Design the side web under the deck of a tilting cradle. Two identical webs are used per machine, 40 a year.

- Datum: the table's vertical axis, at the deck's underside.
- Deck: 25 mm plate, 400 wide. The webs stand under it with outer faces 360 apart.
- Leg: upright plate, front face 685 behind the axis, reaching 203 below the datum.
- Nose: bent guard whose ends meet the webs 60 ahead of the axis; 130 high from the deck down.
- Between the webs hangs a motor, 100 square, centred 76 behind the axis and reaching 241 down. The webs should shield its sides from chips.
- The tilt axis runs front to rear, 337 above the datum. Fixed sheet metal passes about 625 from it at the leg.
- Load: 4 kN m at the leg, shared by the two webs, reversing as the cradle turns over.

Each web is a cantilever, so its depth at the leg matters most. I make it 193 deep there in 10 mm S235. Half of 4 kN m on 10 x 193² / 6 = 62,000 mm³ gives 32 MPa, before the deck helps. The web ends 10 above the leg's lower edge, which leaves a ledge for the weld.

Further forward the motor decides the shape. The lower edge drops to 263 below the deck, 22 past the motor's end, and stays level from 20 to 220 behind the axis. From there it rises in a straight line to the leg. At the front it slopes up to the nose, where the edge is 130 high to match.

The lowest corner is √(600² + 180²) = 626 from the tilt axis, but well forward of the leg. At the leg the radius is 560, inside the 625 available.

It is a flat laser-cut profile without holes, so one drawing serves both sides.

CAD program (FreeCAD, mm):

```python
"""Cradle cheek, the web under the deck. x runs to the rear, y up and z through the thickness; the brief's datum lies at x = 720, y = 873."""

import FreeCAD as App
import Part
from FreeCAD import Vector

COLUMN_Y = (1470, 2090)
TILT_GEAR_OUTPUT = (300, 42, 200, 16, 90)
HOLLOW_GEAR_OUTPUT = (230, 35, 190, 12, 90)
PLATE, WEB = 25, 10
FACED = 1
TABLE_Y, TABLE_Z, TABLE = 720, 972, (524, 40)
LEG_Y, DECK_Z = COLUMN_Y[0] + 2 * FACED - TILT_GEAR_OUTPUT[1], TABLE_Z - TABLE[1] - HOLLOW_GEAR_OUTPUT[1] + FACED
CRADLE_BOTTOM = 610
CRADLE_NOSE = (555, 660)
NOSE = (5, 130)  # thickness, height

top, back = DECK_Z - PLATE, LEG_Y - PLATE
points = [(CRADLE_NOSE[1], top), (CRADLE_NOSE[1], top - NOSE[1]), (TABLE_Y + 20, CRADLE_BOTTOM), (TABLE_Y + 220, CRADLE_BOTTOM), (back, CRADLE_BOTTOM + 70), (back, top)]
outline = Part.makePolygon([Vector(x, y, 0) for x, y in points + points[:1]])
part = Part.Face(outline).extrude(Vector(0, 0, WEB))

result = part
Part.show(result)
```
